The fan of a servo motor needs a carrier that also closes the air duct behind the motor. Depot fitters take it off with the fan in one go. Coordinates are from the axis, seen from the fan's side with y up.
- Duct mouth: a cross-shaped opening, 194 across, each arm 138 wide. The duct is 214 square outside, with open corners.
- Four M5 screws at (78, 86) and its quarter turns pass through and clamp the duct to the motor.
- Fan: 1.3 kg, air bore 144, four M4 screws on a 162 circle at 45°.
- On the duct side: a capacitor with one M4 screw at (−24.5, −82), and an earth lug with one at (84, 42), on bare metal.
- Transport shocks.
- 1,000 a year.

Everything here lies in one plane, so the plate is a flat laser-cut blank of S235, 4.76 mm thick. That thickness gives almost seven turns of M4 thread. Fan, capacitor and earth lug all screw straight into it, with no loose nuts for a fitter to drop.

The body is 188 mm square with cut corners, which reaches out to the M5 screws. Four tabs, 142 mm wide, bring it to 202 mm across. They overlap the duct's opening by 4 mm at the ends of the cross and 2 mm along its arms, so the mouth is closed on all sides.

The middle is cut to 144 mm, the same as the fan's bore, and leaves no step in the air. Holes are drilled and tapped in a jig. The paint is masked, which keeps the earth seat bare.

CAD program (CadQuery, mm):

```python
"""Fan plate. Its duct side lies at z = 0, and the fan sits on the other face."""

import math
import cadquery as cq

CLEARANCE = {3: 3.4, 4: 4.5, 5: 5.5, 8: 9}
DUCT_SCREW = (78, 86)
PLATE = 188
PLATE_CORNER = 12
PLATE_T = 4.76
PLATE_TAB = (202, 142)  # where it closes the duct
FAN_BORE = 144
FAN_PCD = 162
CAPACITOR_EAR = 24.5
CAPACITOR_AT = (0, -82)
FAN_EARTH_AT = (84, 42)


def polar(r, degrees):
    return r * math.cos(math.radians(degrees)), r * math.sin(math.radians(degrees))


def four_ways(x, y):
    """A point and its three quarter turns."""
    return [(x, y), (-y, x), (-x, -y), (y, -x)]


def octagon(across, flat):
    return [p for pair in zip(four_ways(across / 2, flat / 2), four_ways(flat / 2, across / 2)) for p in pair]


def plate_tapped_holes():
    return [*(polar(FAN_PCD / 2, 45 + 90 * k) for k in range(4)), (CAPACITOR_AT[0] - CAPACITOR_EAR, CAPACITOR_AT[1]), FAN_EARTH_AT]


tab = cq.Workplane("XY").rect(*PLATE_TAB).extrude(PLATE_T)

plate = (
    cq.Workplane("XY")
    .polyline(octagon(PLATE, PLATE - 2 * PLATE_CORNER))
    .close()
    .extrude(PLATE_T)
    .union(tab)
    .union(tab.rotate((0, 0, 0), (0, 0, 1), 90))
    .edges("|Z")
    .fillet(2.5)
    .faces(">Z")
    .workplane(origin=(0, 0, PLATE_T))
    .hole(FAN_BORE)
    .pushPoints(four_ways(*DUCT_SCREW))
    .hole(CLEARANCE[5])
    .pushPoints(plate_tapped_holes())
    .hole(4)  # M4
)

result = plate
```
